A plastic handwheel is held down on its spindle by this screw, through which a 4 mm hexagon key, 4.6 mm across its corners, must pass to reach an adjuster deeper inside. The hub's floor is the datum, with a 14 mm square hole; the spindle ends 0.2 mm below it and has an M10 thread 17 mm deep, and above the floor there is a recess 23.7 mm wide and 14 mm high, of which a push-in cap takes the upper 7 mm. Someone may lift the wheel with 200 N at 72 mm from the axis, tilting it about the spindle's shoulder at 9 mm radius; the air may be damp, and 3,000 screws a year are needed.

The key's path makes this a hollow screw, which is turned from free-cutting steel, 11SMnPb30, and zinc plated against damp air.

A 5 mm bore runs right through and clears the key's corners. The screw's own socket is 6 mm across flats and 4 mm deep, so the smaller key drops through it.

The head is 20 mm across and 6 mm high. It covers the square hole and spreads the clamping force on the plastic, and it fits the recess with 1 mm left below the cap. The M10 shank is 14 mm long, so it does not reach the end of the tapped hole.

The weakest section is the relief under the head, 8 mm outside and 5 mm inside, or 30.6 mm². Lifting with 200 N pulls the screw with 200 × (72 + 9) / 9 = 1.8 kN, which is 59 MPa there, far below this steel's yield.

The part in FreeCAD (millimetres):

```python
"""Wheel screw."""

from math import cos, pi, radians, sin, tan

import FreeCAD as App
import Part
from FreeCAD import Vector

INNER_THREAD = 10
SCREW_L, SCREW_HEAD_D, SCREW_HEAD_H, SCREW_KEY = 14, 20, 6, 6


def turned(profile):
    """A (radius, height) outline revolved about Z."""
    points = [Vector(r, 0, z) for r, z in profile]
    face = Part.Face(Part.makePolygon(points + points[:1]))
    return face.revolve(Vector(0, 0, 0), Vector(0, 0, 1), 360)


def drilled(d, start, end, angle=140):
    """A hole along Z that ends in the drill's point."""
    tip = d / 2 / tan(radians(angle / 2))
    return turned([(0, start), (d / 2, start), (d / 2, end), (0, end + (tip if end > start else -tip))])


def hex_bar(across, low, high):
    r = across / 2 / cos(radians(30))
    points = [Vector(r * cos(i * pi / 3), r * sin(i * pi / 3), low) for i in range(6)]
    return Part.Face(Part.makePolygon(points + points[:1])).extrude(Vector(0, 0, high - low))


SOCKET_DEEP = 4


def socket(key, top):
    """A broached hexagon socket over its pilot hole."""
    return drilled(key, top, top - SOCKET_DEEP - 1).fuse(hex_bar(key, top - SOCKET_DEEP, top)).removeSplitter()


SCREW_RELIEF, SCREW_BORE = (8, -3, 0), 5
root, low, high = SCREW_RELIEF

SCREW_BELOW = [
    (INNER_THREAD / 2 - 1, -SCREW_L),
    (INNER_THREAD / 2, 1 - SCREW_L),
    (INNER_THREAD / 2, low),
    (root / 2, low),
    (root / 2, high),
    (SCREW_HEAD_D / 2, 0),
]
SCREW_ABOVE = [(SCREW_HEAD_D / 2, SCREW_HEAD_H - 0.8), (SCREW_HEAD_D / 2 - 0.8, SCREW_HEAD_H)]

screw = turned([(0, -SCREW_L), *SCREW_BELOW, *SCREW_ABOVE, (0, SCREW_HEAD_H)])
screw = screw.cut(socket(SCREW_KEY, SCREW_HEAD_H))
bore = Part.makeCylinder(SCREW_BORE / 2, SCREW_L + SCREW_HEAD_H, Vector(0, 0, -SCREW_L))

result = screw.cut(bore).removeSplitter()
Part.show(result)
```
